Design the plate that joins a servo to the end of a ball screw module, 500 a year. Heights from the module's base, widths from its centreline, in mm.

- Screw axis at height 35; the servo must be concentric with it
- Servo: 60 square, 0.92 kg, 80 long, pilot 50 x 3, four M5 screws on a 70 circle at 45°, peak torque 1.92 N m
- On the other face a round coupling housing is pressed in: spigot 48.05, 8 long. It finds the screw's centre.
- Module end: 102 wide, cover top at 66; four M4 threads at ±44, heights 5.5 and 25.5
- Nuts must still slide into the module's side slots: height 34.3, 6.2 high, 5.5 deep
- Three 3 mm sensor leads leave the module beside the servo, through a bush for an 11 mm hole
- The coupling's hub begins 18 from the servo's face

Concentricity decides this plate. Pilot seat and housing seat are bored in one set-up: 50 mm for the first 3.5 mm from the servo's face, then 48 mm right through. The housing's spigot takes 8 mm from the other face, so 12 mm of thickness holds both with 0.5 mm between them, and 6 mm remain to the coupling's hub.

It is milled from 6061-T6 plate. The torque is small: 1.92 N m / (4 x 35 mm) = 14 N on each M5 screw, threaded through the full thickness. The four M4 heads are sunk, so none stands out beside the servo.

The outline follows the module's end, 100 mm wide with sloping shoulders up to 65.5 mm, just inside the module's width and height. Notches 7.6 mm high in both sides leave the nut slots open. The hole for the leads is at 36.5 mm across and 15.5 mm up, just clear of the servo's flange.

CAD program (build123d, mm):

```python
"""Motor plate. y = 0 carries the X servo."""

import math
from collections import namedtuple
from build123d import *

UP = (0, 0, 1)
AHEAD = (0, 1, 0)
BACK = (0, -1, 0)
SIDES = (-1, 1)
UNDER_PLANE = (Align.CENTER, Align.CENTER, Align.MAX)
CLEAR = {3: 3.4, 4: 4.5, 5: 5.5}
HEAD_BORE = {3: 6.2, 4: 8, 5: 10}
HEAD_DEPTH = {3: 3.5, 4: 4.5, 5: 6}
LEAD_IN = 0.5
AXIS_Z = 35
SLOT_Z = 34.3
PORTS = [(side * 44, z) for side in SIDES for z in (5.5, 25.5)]
LEAD_HOLE_D = 11
LEAD_EXIT = (36.5, 15.5)
COVER_Z = 66
COVER_FLAT = 27
COVER_HALF = 40.5
COVER_EDGE_Z = 59
PLATE_HALF, PLATE_SHOULDER_Z, PLATE_INSET, PLATE_R, PLATE_NOTCH, PLATE_NOTCH_H, PLATE_NOTCH_R = 50, 44.5, 0.5, 3, 45.6, 7.6, 1.7
MOTOR_PLATE_T = 12
Servo = namedtuple("Servo", "frame length pilot pcd shaft reach")
X_SERVO = Servo(60, 80, 50, 70, 14, 30)
PILOT_H = 3
SLEEVE_SEAT = 48


def facing(point, out=UP):
    """A place on a face; its z points out of the metal."""
    return Plane(point, z_dir=out).location


def mouths(points, out=UP):
    return Locations(*[facing(p, out) for p in points])


def across(points, y):
    """Points (x, z) of a section, on the face at y."""
    return [(x, y, z) for x, z in points]


def on_axis(points, y, x=0):
    """Points about the screw's or a motor's axis, on the face at y."""
    return [(x + a, y, AXIS_Z + b) for a, b in points]


def both_sides(half):
    """A symmetric outline from its right half, listed from the bottom up."""
    return half + [(-x, z) for x, z in reversed(half)]


def hole(d, depth):
    Cylinder(d / 2, depth, align=UNDER_PLANE, mode=Mode.SUBTRACT)


def countersink(d, depth):
    Cone(d / 2 - depth, d / 2, depth, align=UNDER_PLANE, mode=Mode.SUBTRACT)


def seat(d, depth):
    """A bore with its lead-in."""
    hole(d, depth)
    countersink(d + 2 * LEAD_IN, LEAD_IN)


def counterbored(d, through, depth=None):
    hole(CLEAR[d], through)
    hole(HEAD_BORE[d], depth or HEAD_DEPTH[d])


def bolt_circle(servo):
    half = servo.pcd / 2 * math.cos(math.radians(45))
    return [(a * half, b * half) for a in SIDES for b in SIDES]


def plate_corners(inset=0):
    return both_sides([(PLATE_HALF - inset, PLATE_INSET + inset), (PLATE_HALF - inset, PLATE_SHOULDER_Z - inset / 4),
                       (COVER_HALF - inset * 0.7, COVER_EDGE_Z - PLATE_INSET - inset * 0.7), (COVER_FLAT - inset / 4, COVER_Z - PLATE_INSET - inset)])


def plate_rim():
    with BuildSketch() as rim:
        Polygon(*plate_corners(), align=None)
        fillet(rim.vertices(), PLATE_R)
    return rim.sketch


def plate_notches():
    """Nuts slide through these into the side slots."""
    with BuildSketch() as notches:
        with Locations(*[(side * PLATE_HALF, SLOT_Z) for side in SIDES]):
            RectangleRounded(2 * (PLATE_HALF - PLATE_NOTCH), PLATE_NOTCH_H, PLATE_NOTCH_R)  # corner radius
    return notches.sketch


def plate_outline():
    with BuildSketch() as outline:
        add(plate_rim())
        add(plate_notches(), mode=Mode.SUBTRACT)
    return outline.sketch


with BuildPart() as plate:
    extrude(Plane.XZ * plate_outline(), MOTOR_PLATE_T, dir=AHEAD)
    with mouths([(0, 0, AXIS_Z)], BACK):
        seat(X_SERVO.pilot, PILOT_H + LEAD_IN)
    with mouths([(0, MOTOR_PLATE_T, AXIS_Z)], AHEAD):
        seat(SLEEVE_SEAT, MOTOR_PLATE_T)
    with mouths(on_axis(bolt_circle(X_SERVO), 0), BACK):
        hole(5, MOTOR_PLATE_T)
    with mouths(across(PORTS, 0), BACK):
        counterbored(4, MOTOR_PLATE_T)
    with mouths(across([LEAD_EXIT], 0), BACK):
        seat(LEAD_HOLE_D, MOTOR_PLATE_T)

result = plate.part
```
